This is the hinge axis of a light sheet-metal flap, about 0.3 kg, on a hot-air duct at up to 300 °C. The duct's end walls are 1 mm thick with outer faces 520 mm apart, and both have 6.2 mm holes on the axis. The flap's two tabs, with the same holes, sit 0.5 mm inside the walls. A striker adds about 3 N at mid-length of the flap some 400 times an hour. The part is pushed in from one end after the flap is in place, must stay put endways, and must come out again for service. Measured from the duct's middle, the surrounding hood leaves 267 mm free to each side. The yearly need is 300.

The tabs hang right beside the end walls, so the flap's few newtons load the rod in shear and hardly bend it. Its own weight over 519 mm makes it sag less than 0.2 mm. A plain 6 mm bar is enough, and it turns freely in the 6.2 mm holes.

I choose 303 stainless bright bar: it doesn't rust in the hot air, it machines easily, and its drawn surface needs no further work. The bar is sawn and each end is faced, chamfered 0.5 mm and grooved.

A head on one end would need a larger blank. Instead both ends have a 5 mm diameter groove for an E-clip, so the rod can go in or out from either side. The grooves' inner edges are 520.2 mm apart, which leaves 0.1 mm of play at each wall. The rod is 526.2 mm long, and its ends stay about 4 mm inside the free room.

The model, in FreeCAD:

```python
"""Flap rod."""

import FreeCAD as App
import Part
from FreeCAD import Vector

SIDES = (-1, 1)
E_CLIP = {5: (11, 0.7), 6: (12, 0.7), 8: (16, 1)}  # diameter and thickness by the groove's diameter, DIN 6799
TUB_T = 1
TUB_X = (57, 599)
DUCT_X = (78, TUB_X[1] - TUB_T)
FLAP_ROD_D = 6
FLAP_CLIP = 5


def groove(shape, d, start, end):
    """Turns a round down to d between two places along Z."""
    base, width = Vector(0, 0, min(start, end)), abs(end - start)
    ring = Part.makeCylinder(d, width, base).cut(Part.makeCylinder(d / 2, width, base))
    return shape.cut(ring)


def clip_groove(shape, d, seat, way):
    """The groove of an E-clip that stands on z = seat."""
    return groove(shape, d, seat, seat + way * (E_CLIP[d][1] + 0.05))


half = (DUCT_X[1] - DUCT_X[0]) / 2 + 0.1
rod = Part.makeCylinder(FLAP_ROD_D / 2, 2 * (half + 3), Vector(0, 0, -half - 3))
rod = rod.makeChamfer(0.5, [e for e in rod.Edges if isinstance(e.Curve, Part.Circle)])
for s in SIDES:
    rod = clip_groove(rod, FLAP_CLIP, s * half, s)

result = rod
Part.show(result)
```
